- Pivot for a drone's folding arm, turned through 90 degrees by hand at each set-up.
- Measured from one outer face of the fork: the fork is 30 mm wide, with an 8 mm bore through both cheeks. Its slot runs from 7.9 to 22.1 mm.
- In the slot sits a tongue 12 mm wide, with two flanged dry bushes of 8 mm bore.
- Greatest load: 3.5 kN across the pin, from the tongue to both cheeks, when the arm lifts in a gust.
- It must not creep out under vibration, yet must come out for service.
- Rain and hose spray.
- Quantity: 480 a year.

Half the load, 1.75 kN, passes from the tongue to each cheek over a lever of about 7.3 mm. That bends the pin with 13 N m. A diameter of 7.97 mm, which leaves 0.03 mm of play in the 8 mm bores, has a section modulus of 49.7 mm³ and sees about 260 MPa. Heat-treated 42CrMo4 yields at more than twice that. Zinc plating keeps off rust.

The pin is turned from bar in one piece. A head 12 mm across and 2 mm thick stops it at one cheek. At the other, a 6 mm groove starts 30.1 mm under the head and takes an E-clip, which pulls off for service. The groove lies outside the fork, so it weakens no loaded section. The end is chamfered 0.5 mm to enter the bushes.

CAD program (FreeCAD, mm):

```python
"""Hinge pin."""

import FreeCAD as App
import Part
from FreeCAD import Vector

LEAD_IN = 0.5
KEEL_W = 30
PIN_D = 8
PIN_HEAD_D, PIN_HEAD, PIN_TAIL, PIN_PLAY, CLIP_GROOVE, CLIP_T = 12, 2, 2.5, 0.03, 6, 0.7


def spun(*corners):
    """Revolves a half section, drawn as (radius, z), about z."""
    points = [Vector(x, 0, z) for x, z in corners]
    face = Part.Face(Part.makePolygon(points + points[:1]))
    return face.revolve(Vector(0, 0, 0), Vector(0, 0, 1), 360)


r, groove = (PIN_D - PIN_PLAY) / 2, -KEEL_W - 0.1
end = groove - CLIP_T - 0.05 - PIN_TAIL
pin = spun((0, PIN_HEAD), (PIN_HEAD_D / 2 - LEAD_IN, PIN_HEAD), (PIN_HEAD_D / 2, PIN_HEAD - LEAD_IN), (PIN_HEAD_D / 2, 0), (r, 0), (r, groove), (CLIP_GROOVE / 2, groove),
           (CLIP_GROOVE / 2, end + PIN_TAIL), (r, end + PIN_TAIL), (r, end + LEAD_IN), (r - LEAD_IN, end), (0, end))

result = pin
Part.show(result)
```
